A sprung steel pin on a drawer's side works the interlock that keeps other drawers shut; this part guides and retains it. Datum: the drawer side's outer face, on the pin's axis. The side is 15 mm plywood with a blind bore 15 mm wide and 12 mm deep. The pin's shank is 8 mm in diameter and stands 8.8 mm out; its 10.5 mm collar is 1.5 mm thick, and it must travel 6.5 mm inward until the collar meets the bore's floor. Its spring stands on that floor and pushes with up to 6 N. A cam sweeps past 3.8 mm out, and rivet heads pass 1.5 mm out from 29.5 mm below the axis. The cam loads the pin sideways with 133 N, about 5.5 mm out. 60,000 a year.

I want a dry, slippery guide that needs no grease near clothes, so it is moulded in acetal.

A 14.8 mm barrel fills the plywood bore and passes the side load straight into the wood. A flange 44 x 20 x 2.5 mm lies on the face with 1.3 mm left before the cam, and two countersunk 3 x 12 mm screws, 15 mm to each side, only hold it in.

The bore is 8.2 mm wide for the shank, then steps to 10.7 mm at a depth of 4 mm. That step catches the collar and sets the pin's reach. The barrel is open at its inner end, so pin and spring go in from there and the bore's floor closes it.

The 8.2 mm guide is 6.5 mm long. With 133 N on the pin, the pressure at its edge is about 17 MPa, which acetal stands. Both bores widen inward, so one core forms them and draws out.

The part in OpenSCAD (millimetres):

```openscad
// Trip housing. It guides the pin and keeps its collar. The origin is on the drawer side's outer face.

$fn = 96;

TRIP_D = 8;
TRIP_STROKE = 6.5;
TRIP_PLAY = 0.2;
COLLAR_D = 10.5;
COLLAR_T = 1.5;
SOCKET_D = 15;
SOCKET_DEEP = 12;
FLANGE_L = 44;
FLANGE_W = 20;
FLANGE_T = 2.5;
TRIP_SCREW_D = 3;
TRIP_SCREW_Y = [-15, 15];
COLLAR_Z = TRIP_STROKE - SOCKET_DEEP;
SCREW_PLAY = 0.5;

neck = (TRIP_D + TRIP_PLAY) / 2;
room = (COLLAR_D + TRIP_PLAY) / 2;
shoulder = COLLAR_Z + COLLAR_T;

eps = 0.01;

module flange() {
    r = FLANGE_W / 2;
    hull()
        for (x = [-1, 1] * (FLANGE_L - FLANGE_W) / 2)
            translate([x, 0, 0])
                cylinder(h = FLANGE_T, r1 = r - FLANGE_T * tan(1), r2 = r);
}

module socket() {
    r = (SOCKET_D - TRIP_PLAY) / 2;
    h = SOCKET_DEEP - 0.5;
    translate([0, 0, -h])
        cylinder(h = h + eps, r1 = r - h * tan(0.6), r2 = r + eps * tan(0.6));
}

module bore() {
    rotate_extrude()
        polygon([
            [0, FLANGE_T + eps],
            [neck, FLANGE_T + eps],
            [neck, FLANGE_T],
            [neck + 0.06, shoulder],
            [room, shoulder],
            [room + 0.08, -SOCKET_DEEP],
            [0, -SOCKET_DEEP],
        ]);
}

// Through hole with a 90 degree countersink in the flange's top.
module screw_hole() {
    translate([0, 0, -eps])
        cylinder(h = FLANGE_T + 2 * eps, d = TRIP_SCREW_D + SCREW_PLAY);
    translate([0, 0, FLANGE_T - TRIP_SCREW_D])
        cylinder(h = TRIP_SCREW_D + eps, r1 = 0, r2 = TRIP_SCREW_D + eps);
}

module housing() {
    difference() {
        union() {
            flange();
            socket();
        }
        bore();
        for (x = TRIP_SCREW_Y)
            translate([x, 0, 0])
                screw_hole();
    }
}

housing();
```
